- A link that lets a servo's arm push a slider out and draw it back.
- Datum: the servo's axis; "down" is the way the slider moves out.
- Servo arm: pin 20 mm from the axis. With the slider drawn in, the pin stands 19.3 mm above the axis and 5.2 mm to the right. It swings 150° through the right-hand side.
- Slider: its pin runs down a line 5.6 mm right of the axis, from 38.7 to 77.3 mm below it.
- Both pins are shoulder screws, 4 mm in diameter and 3 mm long under the head.
- Obstacle: the screw on the servo's axis has a 5.5 mm head that stands in the link's plane.
- Load: 140 N, push and pull. The servo stalls at 0.7 N m, and at either end of its swing the line through the pins passes its axis at only 5 mm.
- Two a year.

Drawn in, a straight link would pass the servo's axis at 5.3 mm. The screw head takes 2.75 of that, so a straight strip could be only 5 mm wide, with half a millimetre beside each 4 mm hole. I bow the link instead: 4 mm to the right at the middle, 9 mm wide. It then clears the head by about 1.5 mm.

The pins lie 58 mm apart. A bow under load bends, but 140 N × 4 mm on a section modulus of 34 mm³ is only 16.5 MPa, and S235 yields at 235.

It is laser-cut from 2.5 mm S235 sheet, which cuts a curve as cheaply as a straight edge. That thickness leaves 0.5 mm of play under the screws' heads, so the link never binds. The holes are reamed to 4.03 mm, since play there would show up at the slider.

The part in OpenSCAD (millimetres):

```openscad
// Key coupler. Bowed, so that it passes the screw on the servo's axis when the slider is drawn in.
//
// The origin is at the servo arm's pin; x runs to the slider's pin, and y is to the right.

$fn = 96;

LINK_W = 9;
JOINT_FIT = 4.03;
COUPLER_L = 58;
COUPLER_T = 2.5;
COUPLER_BOW = 4;

eps = 0.01;

// The bow's centre line: an arc through both pins that rises by COUPLER_BOW between them.
bow_r = (pow(COUPLER_L / 2, 2) + pow(COUPLER_BOW, 2)) / (2 * COUPLER_BOW);
bow_centre = [COUPLER_L / 2, COUPLER_BOW - bow_r];
bow_half = asin(COUPLER_L / 2 / bow_r);

// Points on an arc, without its last, where the next arc begins.
function arc(centre, r, from, to, steps = $fn / 2) =
    [for (i = [0 : steps - 1])
        let (a = from + (to - from) * i / steps)
        centre + r * [cos(a), sin(a)]];

module slot_arc() {
    polygon(concat(
        arc(bow_centre, bow_r + LINK_W / 2, 90 + bow_half, 90 - bow_half),
        arc([COUPLER_L, 0], LINK_W / 2, 90 - bow_half, -90 - bow_half),
        arc(bow_centre, bow_r - LINK_W / 2, 90 - bow_half, 90 + bow_half),
        arc([0, 0], LINK_W / 2, 270 + bow_half, 90 + bow_half)
    ));
}

difference() {
    linear_extrude(COUPLER_T)
        slot_arc();
    for (x = [0, COUPLER_L])
        translate([x, 0, -eps])
            cylinder(d = JOINT_FIT, h = COUPLER_T + 2 * eps);
}
```
